In a laser cutting head, the lens travels up and down in a sliding tube. The barrel guides that tube under the head block and lets the operator lock it by hand.

Heights are from the block's flat underside.

- The block has an M24 x 1 thread, 10 mm deep, on the beam's axis.
- The sliding tube is 19.94 mm in diameter. Its top end travels from 18 mm below to 7 mm above the underside.
- A 26 mm wide collar on the tube rises to 45 mm below the underside.
- An M4 thumb screw from the front, 35 mm below, presses on the tube.
- At the lowest setting the nozzle's tip is 120 mm below, and may wander 0.3 mm sideways.
- Smoke and lint; the tube is taken out often.
- 200 a year.

Guiding is a matter of bore and length. The bore is reamed to 20 mm, which leaves the tube 0.06 mm of play. The barrel reaches 43 mm below the block, 2 mm short of the tube's collar at its highest.

At the lowest setting 25 mm of tube is still inside. The tip is then 77 mm below the barrel's mouth, so the play lets it wander 0.03 + 0.06 / 25 x 77 = 0.21 mm off the axis, within the 0.3 mm allowed.

Everything is round about one axis, so the barrel is turned from 6061-T6 and anodised against wear from the sliding tube. A 9 mm spigot with the M24 x 1 thread screws into the block. An undercut behind the thread lets the 28 mm shoulder seat flat, which sets the barrel square to the block. The wall is 4 mm, enough for five turns of the M4 thumb screw.

Nothing ties that screw's hole to the start of the M24 x 1 thread. Drilled beforehand, the hole could point up to half a turn away from the front once the shoulder seats, out of the operator's reach. So each barrel is first screwed home in its block and marked at the front. It is then taken out, and the M4 hole is drilled and tapped at the mark, 35 mm below the shoulder, and deburred inside the bore so that the tube still slides. This is done before anodising. Barrel and block get the same number and stay together, and a replacement barrel has to be marked in that block in the same way.

CAD program (build123d, mm):

```python
"""Head barrel."""

from build123d import *

BARREL_SEAT = 10
BARREL_D, BARREL_LENGTH, BARREL_THREAD, BARREL_BORE, LOCK_DROP = 28, 43, 24, 20, 35
UNDERCUT = 0.75  # behind the fine threads
BACK = (0, 1, 0)
UP = (0, 0, 1)
DOWN = (0, 0, -1)
CUT = Mode.SUBTRACT


def outline(points, mode=Mode.ADD):
    area = sum(a[0] * b[1] - a[1] * b[0] for a, b in zip(points, [*points[1:], points[0]]))
    Polygon(*(points if area > 0 else points[::-1]), align=None, mode=mode)


def facing(point, way, x=None):
    return Plane(point, x_dir=x, z_dir=way).location


def rods(d, length, points, way=UP, mode=Mode.ADD):
    with Locations(*[facing(p, way) for p in points]):
        Cylinder(d / 2, length, align=(Align.CENTER, Align.CENTER, Align.MIN), mode=mode)


def bores(d, depth, points, way=DOWN):
    rods(d, depth, points, way, CUT)


def turned(profile, mode=Mode.ADD):
    """A profile of (radius, z) revolved about z."""
    with BuildSketch(Plane.XZ) as half:
        outline(profile)
    revolve(half.sketch, Axis.Z, mode=mode)


r, thread, bore = BARREL_D / 2, BARREL_THREAD / 2, BARREL_BORE / 2
with BuildPart() as barrel:
    turned([(bore, -BARREL_LENGTH), (r, -BARREL_LENGTH), (r, 0), (thread - UNDERCUT, 0), (thread - UNDERCUT, 2), (thread, 2), (thread, BARREL_SEAT - 1.7), (thread - 0.7, BARREL_SEAT - 1), (bore, BARREL_SEAT - 1)])
    bores(4, r - bore + 1, [(0, -r, -LOCK_DROP)], BACK)  # drilled at the front mark, made with the barrel home in its block

result = barrel.part
```
